A rescue buoy's battery needs a watertight tub, hung in a hull opening 158 x 182 mm (corner radius 24). Measure from the opening's centre and its seat. 1,000 a year.
- Lid: seals 8 mm above the seat on a line 165 x 189 mm (corner 27.5). Its spigot, 150 x 174 mm, reaches 6 mm below the seat into the tub; a notch in it, 5 mm wide at (0, −86), must let the lid on one way round only. Sponge cord, 4.8 mm squeezed to 3, seals to lid and seat.
- Hull nuts, M4, heads 1 mm proud: (±91.5, ±33), (±27, 103.5), (±33, −103.5). Lid sleeves, 7.5 mm, on M5 hull nuts with 10 mm heads, also 1 mm proud: (±85, ±97).
- Battery: 137 x 115 mm, 2.5 kg, centre (0, 13), cells from 120 to 49 mm down, on a foam pad 6 mm thick.
- Its strap's M4 posts stand 114 down at (±31, −52.5), (±44, 78.5).
- Floor fittings: 16 mm at (±16, −69), (−42, −69); 6.35 mm at (39, −63), (45, −76); 5 mm vent at (0, 77).
- Depth: 130 mm at most.
- Shock: 150 g. It must not feed a cell fire.

The throw decides most of this part: 2.5 × 150 × 9.81 = 3.7 kN from the battery, in any direction. PC-ABS is tough, comes in a flame-retardant V0 grade, and moulds tub, seal grooves and supports in one piece.

The tub is 156 x 180 mm, 1 mm clear of the opening, with 2.5 mm walls and a 3.5 mm floor. Its flange has a groove 5.2 wide and 3 deep on each side, leaving a 2 mm web. Small pips pinch the cord, so it stays in the groove that faces down. Eight ears take the tub's own screws, so the lower seal stays tight with the lid off.

Sideways, ribs as high as the cells bear the pack. Below, a low cradle surrounds it. The strap's posts stand on bosses cored for threaded inserts, and gussets tie the aft pair to a cross wall.

The cradle's root is the weak spot. With a 1.4 mm cradle wall and a 3 mm floor it would see an estimated 66 MPa, 10% more than the 60 or so at which the plastic yields. So the cradle's wall is 1.8 mm thick and the floor 3.5. The extra lies outside the cradle and under the floor, where it takes no room from the battery, and the tub is 129.5 mm deep. Bending stress falls with the square of the thickness, so the root sees about 66 × (3/3.5)² = 48 MPa in the floor and 66 × (1.4/1.8)² = 40 MPa in the wall. These are estimates, and the cradle needs drop tests.

The model, in build123d:

```python
"""Bay liner. Watertight tub for the battery, with a seal groove on each side of its flange, ears for its own screws and the lid's, and a cradle and stays round the battery.

The origin lies on the opening's centre line, 94 mm below the hull's seat; z points out through the lid (HATCH in the names), and -y is aft."""

import math
from build123d import *

THICKNESS = 220
DRAFT = 1
FINE_DRAFT = 0.6
ROOT, SMALL_ROOT = 1.3, 0.8  # radii of the injection mouldings' inside corners, about half their walls
POST_LENGTH = 70
BAND_FACE = THICKNESS / 2
HATCH_SCREWS = [(u, v) for u in (-85, 85) for v in (-97, 97)]
LINER_SCREWS = [(side * u, v) for u, v in ((91.5, 33), (91.5, -33), (27, 103.5), (33, -103.5)) for side in (-1, 1)]
SEAT = BAND_FACE - 16  # the hull's seat, on which the flange lies
RIVET_HEAD_HIGH = 1
M4_HOLE = 4.5
M4_INSERT, INSERT_LENGTH, EDGE_BREAK, MOULD_PLAY = 5, 8, 0.4, 0.2
HATCH_UNDER = BAND_FACE - 8
KEY_PROUD = 3.5
CORNER_BOSS = 14
LIMITER = 7.5
SEAL_LINE = (165, 189, 27.5)
GROOVE = 5.2
GROOVE_DEPTH = 3
LIP = 1.6
PIPS, PIP, PIP_GAP = 16, 1.8, 4.2  # pairs of pips pinch the cord, so that it stays in a groove that faces down
LINER, LINER_WALL, LINER_BASE, LINER_BOTTOM, LINER_EDGE = (156, 180, 23), 2.5, 3.5, -35.5, 5
CRADLE_WALL, CRADLE_HIGH, GUSSET, GUSSET_HIGH = 1.8, 14, 4, 11  # with a wall of 1.4 on a floor of 3, the cradle's root would yield in a throw
STAY, STAY_DRAFT, STAY_PLAY = 1.5, 0.5, 0.3  # ribs as high as the cells, which bear both cell holders in a throw
CORNER_STAY = 58.5  # from the middle: these stand wholly in the tub's round corners
LINER_EAR = 9
BREATHER_AT = (0, 77)
BREATHER_HOLE = 5
LINER_FLOOR, LINER_PARTING = LINER_BOTTOM + LINER_BASE, (SEAT + HATCH_UNDER) / 2
LINER_WEB = (SEAT + GROOVE_DEPTH, HATCH_UNDER - GROOVE_DEPTH)
GLANDS, GLAND_HOLE = [(-16, -69), (16, -69)], 16.2
FEED_AT = (-42, -69)
COAX_FEEDS = [(39, -63), (45, -76)]
COAX_HOLE = 6.5
CELL_LENGTH = 70.6
CELL_PITCH = 22.5
SERIES = 6
PARALLEL = 5
PACK_V = 13
PAD = (134, 112, 6)
CELLS_FROM = LINER_FLOOR + PAD[2]
CELLS_TO = CELLS_FROM + CELL_LENGTH
ROWS = [(k - (SERIES - 1) / 2) * CELL_PITCH for k in range(SERIES)]
COLUMNS = [(k - (PARALLEL - 1) / 2) * CELL_PITCH for k in range(PARALLEL)]
HOLDER_RIM = 12.3
STRAP_Z = 50
STRAP_POSTS = [(side * u, PACK_V + v) for u, v in ((31, -65.5), (44, 65.5)) for side in (-1, 1)]


def slope(degrees):
    return math.tan(math.radians(degrees))


def band(z, width, height, corner, grow=0.0):
    """A rounded rectangle at height z, grown all round."""
    with BuildSketch(Plane.XY.offset(z)) as outline:
        RectangleRounded(width + 2 * grow, height + 2 * grow, corner + grow)
    return outline.sketch


def circles(z, places, diameter):
    with BuildSketch(Plane.XY.offset(z)) as discs:
        with Locations(*places):
            Circle(diameter / 2)
    return discs.sketch


def at_level(edges, z):
    return edges.filter_by_position(Axis.Z, z - 0.1, z + 0.1)


def ring_wall(z, size, inside, outside, height):
    """A drafted wall along a rounded rectangle, between two offsets from it."""
    with BuildPart() as wall:
        extrude(band(z, *size, outside), amount=height, taper=FINE_DRAFT)
        extrude(band(z, *size, inside), amount=height, taper=-FINE_DRAFT, mode=Mode.SUBTRACT)
    return wall.part


def tub(wall):
    top = LINER_WEB[1]
    with BuildPart() as body:
        extrude(band(top, *LINER, -wall), amount=LINER_BOTTOM + LINER_BASE * wall / LINER_WALL - top, taper=DRAFT)
        fillet(body.faces().sort_by(Axis.Z)[0].edges(), LINER_EDGE - wall)
    return body.part


def stays():
    """Ribs from the tub's walls to the battery: one for each cell in front and at the sides, a wall across the tub behind it with a rib near each end; and the key for the notch in the lid's spigot."""
    within, gap, far = tub(LINER_WALL / 2), STAY_PLAY + (CELLS_TO - LINER_FLOOR) * slope(STAY_DRAFT), LINER[1] / 2
    side, end = ROWS[-1] + HOLDER_RIM + gap, COLUMNS[-1] + HOLDER_RIM + gap
    with BuildPart() as ribs:
        with BuildSketch(Plane.XY.offset(CELLS_TO)) as tops:
            with Locations(*[(u, PACK_V + end) for u in (*ROWS[SERIES // 2:-1], CORNER_STAY)]):
                Rectangle(STAY, far, align=(Align.CENTER, Align.MIN))
            with Locations(*[(side, PACK_V + v) for v in COLUMNS]):
                Rectangle(far, STAY, align=(Align.MIN, Align.CENTER))
            with Locations((CORNER_STAY - STAY / 2, PACK_V - end)):
                Rectangle(STAY, far, align=(Align.MIN, Align.MAX))
            with Locations((0, PACK_V - end)):
                Rectangle(far, STAY, align=(Align.MIN, Align.MAX))
            fillet(tops.vertices().sort_by_distance((CORNER_STAY, PACK_V - end - STAY))[:2], ROOT + gap)
        extrude(amount=LINER_FLOOR - CELLS_TO, taper=-STAY_DRAFT)
        mirror(about=Plane.YZ)
        with BuildSketch(Plane.XY.offset(LINER_PARTING)):
            with Locations((0, LINER_WALL - far)):
                Rectangle(STAY, 2 * KEY_PROUD)
        extrude(amount=LINER_FLOOR - LINER_PARTING, taper=-STAY_DRAFT)
        add(within, mode=Mode.INTERSECT)
    return ribs.part


def cradle():
    """A low wall round the battery, the bosses of the strap's posts and the gussets that tie the aft pair to the cross wall, each rounded into a patch that lies within the tub's floor."""
    holder, foot, boss = (2 * (ROWS[-1] + HOLDER_RIM), 2 * (COLUMNS[-1] + HOLDER_RIM), HOLDER_RIM), LINER_FLOOR - 0.05, STRAP_Z - POST_LENGTH
    wall, features = Pos(0, PACK_V) * ring_wall(foot, holder, MOULD_PLAY, MOULD_PLAY + CRADLE_WALL, CRADLE_HIGH), []
    with BuildPart() as gussets:
        with BuildSketch(Plane.XY.offset(foot)):
            with Locations(*STRAP_POSTS[:2]):
                Rectangle(GUSSET, PACK_V - holder[1] / 2 - CRADLE_WALL - MOULD_PLAY - STRAP_POSTS[0][1], align=(Align.CENTER, Align.MIN))
        extrude(amount=GUSSET_HIGH, taper=FINE_DRAFT)
    with BuildPart() as bosses:
        extrude(circles(boss, STRAP_POSTS, 8.6), amount=foot - boss, taper=-FINE_DRAFT)
    for feature in (wall, gussets.part, bosses.part):
        with BuildPart() as rounded:
            extrude(band(foot, *LINER, -2 * LINER_WALL), amount=-LINER_WALL / 2)
            add(feature)
            fillet(at_level(rounded.edges(Select.LAST), foot), SMALL_ROOT)
        features.append(rounded.part)
    return features


def pips():
    """On both walls of a seal groove, at even steps along it."""
    line = band(0, *SEAL_LINE).wire()
    return [line @ t + (line % t).cross(Vector(0, 0, side)) * (PIP_GAP + PIP) / 2 for t in [(k + 0.5) / PIPS for k in range(PIPS)] for side in (-1, 1)]


outside, inside, ribs, edge = tub(0), tub(LINER_WALL), stays(), GROOVE / 2 + LIP
corner = Vector(SEAL_LINE[0] / 2 - SEAL_LINE[2], SEAL_LINE[1] / 2 - SEAL_LINE[2])
seat, boss = cradle(), STRAP_Z - POST_LENGTH
with BuildPart() as liner:
    extrude(band(LINER_PARTING, *SEAL_LINE, edge), amount=HATCH_UNDER - LINER_PARTING, both=True, taper=FINE_DRAFT)
    with BuildSketch(Plane.XY.offset(LINER_PARTING)):
        for u, v in LINER_SCREWS + HATCH_SCREWS:
            inward = (Vector(max(-corner.X, min(u, corner.X)), max(-corner.Y, min(v, corner.Y))) - Vector(u, v)).normalized()
            SlotCenterPoint(Vector(u, v) + inward * LINER_EAR / 2, (u, v), LINER_EAR)
    extrude(amount=SEAT + RIVET_HEAD_HIGH - LINER_PARTING)
    extrude(band(LINER_WEB[1], *SEAL_LINE, -edge), amount=GROOVE_DEPTH, mode=Mode.SUBTRACT)
    for level, way in zip(LINER_WEB, (-1, 1)):
        extrude(band(level, *SEAL_LINE, GROOVE / 2) - band(level, *SEAL_LINE, -GROOVE / 2), amount=way * GROOVE_DEPTH, mode=Mode.SUBTRACT)
        fillet(at_level(liner.edges(), level), SMALL_ROOT)
        extrude(circles(level, pips(), PIP), amount=way * (GROOVE_DEPTH - EDGE_BREAK))
    for end in (SEAT + RIVET_HEAD_HIGH, HATCH_UNDER):
        extrude(circles(LINER_PARTING, HATCH_SCREWS, CORNER_BOSS + 0.6), amount=end - LINER_PARTING, taper=FINE_DRAFT)
    add(outside)
    fillet(liner.edges(Select.NEW).group_by(Axis.Z)[0], SMALL_ROOT)
    add(inside, mode=Mode.SUBTRACT)
    add(ribs)
    fillet(liner.edges(Select.NEW).filter_by_position(Axis.Z, 0, STRAP_Z), ROOT)
    for feature in seat:
        add(feature)
    extrude(circles(boss, STRAP_POSTS, M4_INSERT), amount=-INSERT_LENGTH, mode=Mode.SUBTRACT)
    extrude(circles(boss, STRAP_POSTS, M4_INSERT - 0.2), amount=LINER_FLOOR - boss, taper=FINE_DRAFT, mode=Mode.SUBTRACT)
    extrude(circles(SEAT, HATCH_SCREWS, LIMITER + 1), amount=HATCH_UNDER - SEAT, mode=Mode.SUBTRACT)
    extrude(circles(SEAT, LINER_SCREWS, M4_HOLE), amount=HATCH_UNDER - SEAT, mode=Mode.SUBTRACT)
    for places, diameter in (([*GLANDS, FEED_AT], GLAND_HOLE), (COAX_FEEDS, COAX_HOLE), ([BREATHER_AT], BREATHER_HOLE)):
        extrude(circles(LINER_BOTTOM, places, diameter), amount=LINER_BASE, mode=Mode.SUBTRACT)

result = liner.part
```
